The glass lifter, 980 kg, gets craned between floors on three slings. One of them hooks on at the boom's tail, and I need the point it hooks to. Allow half the machine's weight there, with the sling leaning forward along the boom by up to 30°.

It stands on a 7.94 mm doubler, 116 mm wide, on top of the boom. Two vacuum pipes of 12.7 mm run along the boom here, 20 mm either side of its middle, with their centres 7.9 mm above the doubler. They must pass undisturbed and stay free to be slid in from the front.

Along the boom there are 76 mm between the hand valve behind and an actuator's casing ahead, and the hook needs some of that. The hook wants an opening of about 45 mm or more. Outdoors, 150 a year.

The sling leans along the boom, and the pipes run that way too. A plate set across the boom can arch over both pipes and show its hole to the hook, but the leaning pull then bends it about its thin side. So it is thick: 19.05 mm S355, laser-cut and welded to the doubler.

Half the weight is 4.8 kN, and at 30° its sideways part is 2.8 kN. The hook pulls at the top of the hole, 83 mm above the foot. The foot keeps 69 mm of width in all, beside and between the pipe notches: 230 N·m / (69 × 19.05² / 6) = 55 MPa.

The foot is 108 mm wide, inside the doubler's edges, and flares from an 84 mm head. The hole is 48 mm, with 18 mm of steel above it. The notches are 19.5 mm wide and 17 mm high, which leaves about 3 mm round each pipe. Placed 10 mm ahead of the valve, the plate leaves 47 mm for the hook.

The model, in build123d:

```python
"""Lifting eye. x runs across the boom from its middle, y up from the boom's pivot, and z forward; the foot meets the doubler at y = 221.27."""

import math
from build123d import *

T5 = 4.76
T8 = 7.94
T19 = 19.05
OUTER_TUBE = (120.65, 120.65, T5, 9.5)
BOOM_W = 153
OUTER_HALF = OUTER_TUBE[0] / 2
BOOM_TOP = BOOM_W + OUTER_HALF
EYE_W = 280
EYE_HOLE = 48
EYE_R = 42
EYE_FOOT = 54
PIPE_Y = 20


def sin(angle):
    return math.sin(math.radians(angle))


def tan(angle):
    return math.tan(math.radians(angle))


def outline(*corners):
    """A sketch through corners (x, y), rounded where a radius follows."""
    edges, ends = [], []
    for k, corner in enumerate(corners):
        here, radius = Vector(corner[:2]), corner[2] if len(corner) > 2 else 0
        back, on = ((Vector(other[:2]) - here).normalized() for other in (corners[k - 1], corners[(k + 1) % len(corners)]))
        half = back.get_angle(on) / 2
        leg = radius / tan(half)
        ends.append((here + back * leg, here + (back + on).normalized() * (radius / sin(half) - radius) if radius else None, here + on * leg))
    for (start, middle, end), after in zip(ends, ends[1:] + ends[:1]):
        if middle is not None:
            edges.append(Edge.make_three_point_arc(start, middle, end))
        if (after[0] - end).length > 1e-6:
            edges.append(Edge.make_line(end, after[0]))
    face = Face(Wire(edges))
    return face if face.normal_at().Z > 0 else -face


def rectangle(x0, x1, y0, y1, radius=0):
    return outline((x0, y0, radius), (x1, y0, radius), (x1, y1, radius), (x0, y1, radius))


def centred(width, height, radius=0):
    return rectangle(-width / 2, width / 2, -height / 2, height / 2, radius)


def disc(d, at=(0, 0)):
    return Face(Wire.make_circle(d / 2, Plane((*at, 0))))


def slab(sketch, start, end, plane=Plane.XY, mode=Mode.ADD):
    """Extrudes a sketch between two levels of a plane."""
    extrude(plane.offset(start) * sketch, end - start, dir=plane.z_dir, mode=mode)


def holes(d, *points, plane=Plane.XY, start=-700, end=700):
    """Round holes along a plane's normal."""
    extrude([plane.offset(start) * disc(d, point) for point in points], end - start, dir=plane.z_dir, mode=Mode.SUBTRACT)


with BuildPart() as p:  # thick enough to take a sling's pull across its plane; it arches over the two pipes
    base, top, notch = BOOM_TOP + T8, EYE_W + EYE_R, 19.5
    extrude(outline((-EYE_FOOT, base), (EYE_FOOT, base), (EYE_FOOT, base + 12, 20), (EYE_R, EYE_W - 18, 40), (EYE_R, top, EYE_R), (-EYE_R, top, EYE_R), (-EYE_R, EYE_W - 18, 40), (-EYE_FOOT, base + 12, 20)), T19)
    holes(EYE_HOLE, (0, EYE_W))
    for s in (-1, 1):
        slab(Pos(s * PIPE_Y, base) * centred(notch, 34, 8), 0, T19, mode=Mode.SUBTRACT)

result = p.part
```
